- Fixes a small upright motor inside a sealed gear case, with its worm at the right distance from a wheel.
- Datum: the motor's axis at its front face.
- Motor: 24.4 mm across, 48 g. It has a centring boss 6.4 mm in diameter and 1.7 mm high, and two M3 threads 17 mm apart, 4 mm deep.
- Case: the floor is 14.3 mm from the axis on one side, and the cover 13.5 mm on the other. Both can have stops moulded to suit the plate. The side walls are more than 15 mm away.
- Three 1.2 mm wires pass the plate 13.65 mm to one side of the axis, at 1, 4 and 7 mm toward the floor.
- Load: 15 N along the axis when the drive jams; 5 mN m of torque.
- Greasy and dry; 20,000 a year.

Screws through the case wall would be two more ways for water to get in. The motor is screwed to a loose plate instead, and the plate is trapped between floor and cover.

It is 27 mm wide and 27.6 mm high, which leaves 0.1 mm at the floor and at the cover. Its corners stand in slots of both, so closing the cover locks the motor in place. A 6.5 mm hole fits the motor's boss and centres it, and two 3.2 mm holes take the screws.

The plate is 2 mm thick, so an M3 x 5 screw reaches 3 mm into the 4 mm threads. A jam pushes with 15 N. Taken as a beam of 27 mm span, the section through the three holes sees about 10 MPa, which moulded ABS carries easily.

One edge has a notch 3.5 mm deep and 8 mm long. Without it the wires would run into the plate's edge.

The model, in FreeCAD:

```python
"""Motor plate. z runs along the motor's shaft from its face; y lies across the case."""

import FreeCAD as App
import Part
from FreeCAD import Vector

THIN = 2.2  # small mouldings
WORM_Z = 16.5
CASE_H = 30
MOTOR_HOLES = 17
MOTOR_BOSS_D = 6.4
MOTOR_PLATE_W = 27
MOTOR_PLATE_T = 2
MOTOR_TAGS = (1, 4, 7)


def rect(u0, u1, v0, v1):
    return Part.makePolygon([Vector(u0, v0, 0), Vector(u1, v0, 0), Vector(u1, v1, 0), Vector(u0, v1, 0), Vector(u0, v0, 0)])


def upright_plate(wide):
    """The outline of a plate that stands between the case's floor and its cover, seen along the worm."""
    high, offset = (CASE_H - THIN) / 2 - 0.1, WORM_Z - (CASE_H + THIN) / 2
    return rect(-wide / 2, wide / 2, offset - high, offset + high)


half = MOTOR_PLATE_W / 2
up = Vector(0, 0, MOTOR_PLATE_T)

plate = Part.Face(upright_plate(MOTOR_PLATE_W)).extrude(up)
uprights = [e for e in plate.Edges if abs(e.CenterOfMass.z - MOTOR_PLATE_T / 2) < 1e-6]
plate = plate.makeFillet(0.8, uprights)

plate = plate.cut(Part.makeCylinder((MOTOR_BOSS_D + 0.1) / 2, MOTOR_PLATE_T))
for y in (-MOTOR_HOLES / 2, MOTOR_HOLES / 2):
    plate = plate.cut(Part.makeCylinder(3.2 / 2, MOTOR_PLATE_T, Vector(0, y, 0)))
notch = rect(half - 3.5, half + 1, MOTOR_TAGS[0] - 1, MOTOR_TAGS[-1] + 1)
plate = plate.cut(Part.Face(notch).extrude(up))  # the motor's wires pass here

result = plate
Part.show(result)
```
